Someone servicing a lifting arm may lean on its brake disc, say with 300 N at the rim, and this piece stiffens the disc's overhang from below at one place. The disc is steel, 6 mm thick and 310 mm across, and lies on a round housing of 155 mm outside diameter that runs 254 mm down from the disc's underside. A brake caliper sweeps under the disc from radius 129 mm outwards, so nothing may hang there. The disc is fitted to the housing after this piece is on it. Indoor use, 40 a year.

Between the housing at radius 77.5 mm and the caliper at 129 mm there are 51.5 mm of room. A 40 mm long rib, set 1 mm off the housing, ends at radius 118.5 and leaves the caliper 10.5 mm.

It is laser cut from 8 mm S355 and welded to the disc along its top edge. At 45 mm deep its stiffness is 8 x 45³/12 = 61 000 mm⁴, against 1440 mm⁴ for an 80 mm wide strip of the disc, so the disc hardly bends along the rib. The two lower corners are rounded to 4 mm.

The rib doesn't relieve the disc right at the housing. There 300 N x 77.5 mm = 23 N m acts on the bare plate, about 48 MPa over that strip, which S355 carries.

The part in OpenSCAD (millimetres):

```openscad
// Disc rib.

$fn = 96;

disc_rib_size = [40, 45, 8];
corner_radius = 4;
eps = 0.01;

// Its upper edge, which is welded, lies on y = 0; the lower corners are rounded.
module hanging_plate(size, radius) {
    width = size[0];
    height = size[1];
    thickness = size[2];

    linear_extrude(thickness)
        hull() {
            for (x = [-1, 1])
                translate([x * (width / 2 - radius), radius - height])
                    circle(radius);
            translate([-width / 2, -radius])
                square([width, radius]);
        }
}

hanging_plate(disc_rib_size, corner_radius);
```
